- Eighteen of these, evenly spaced, carry a flat coil of 3 mm wire in front of a fan's inlet.
- Outer end: a flat ring, 526 mm bore and 590 mm outside, 2 mm thick. Behind it the fan's duct goes on with the same bore. The ring's front face is the datum. Bolt heads start at 277 mm radius.
- Inner end: a round hub of 50 mm diameter on the fan's axis.
- The coil's gaps are 10 mm, so ISO 13857 asks at least 80 mm from the wire's outer face to the impeller. The impeller starts 76 mm behind the datum.
- The coil reaches out to 272 mm radius and is welded to every rib it crosses.
- Load: a person leans on the hub with 500 N.
- The fan draws 3.2 m³/s through it; every bit of blocked area costs pressure.
- Outdoors, wet, with spray mist. 5,400 a year.

Air wants thin ribs and the leaning person wants deep ones, so the rib is a 2 mm strip standing on edge, 15 mm deep. Eighteen of them cover only about 4% of the inlet.

Each rib takes 500 / 18 = 28 N. Over the 238 mm from ring to hub that is 6.6 N m, and 88 MPa in the full section at the hub. Plain S235 is enough.

If the wire lay on the ring, its outer face would be 79 mm from the impeller, 1 mm short. The rib's outer end is therefore a toe, 4 mm high and 12 mm long, that lies on the ring and lifts the wire to 83 mm. It ends at 275 mm radius, just inside the bolt heads.

The deeper web drops into the ring's bore with 0.5 mm of play, which centres the grille while it is welded. Its corner is cut back so that it enters easily. At this number a flat laser-cut piece without folds is the cheap choice.

CAD program (CadQuery, mm):

```python
"""Grille rib. Sketched in radius and in depth behind the wire; its toe lies on the rim, and its web reaches into the duct."""

import cadquery as cq

DUCT_D = 530
DUCT_T = 2
GRILLE_T = 2
GRILLE_HUB_D = 50
GRILLE_RIB_H = 15
GRILLE_TOE = (12, 4)
DUCT_BORE = DUCT_D - 2 * DUCT_T

hub, bore, (toe, high) = GRILLE_HUB_D / 2, DUCT_BORE / 2, GRILLE_TOE
rib = (
    cq.Workplane("XY")
    .polyline([
        (hub, 0),
        (bore + toe, 0),
        (bore + toe, high),
        (bore - 0.5, high),
        (bore - 6, GRILLE_RIB_H),
        (hub, GRILLE_RIB_H),
    ])
    .close()
    .extrude(GRILLE_T)
)

result = rib
```
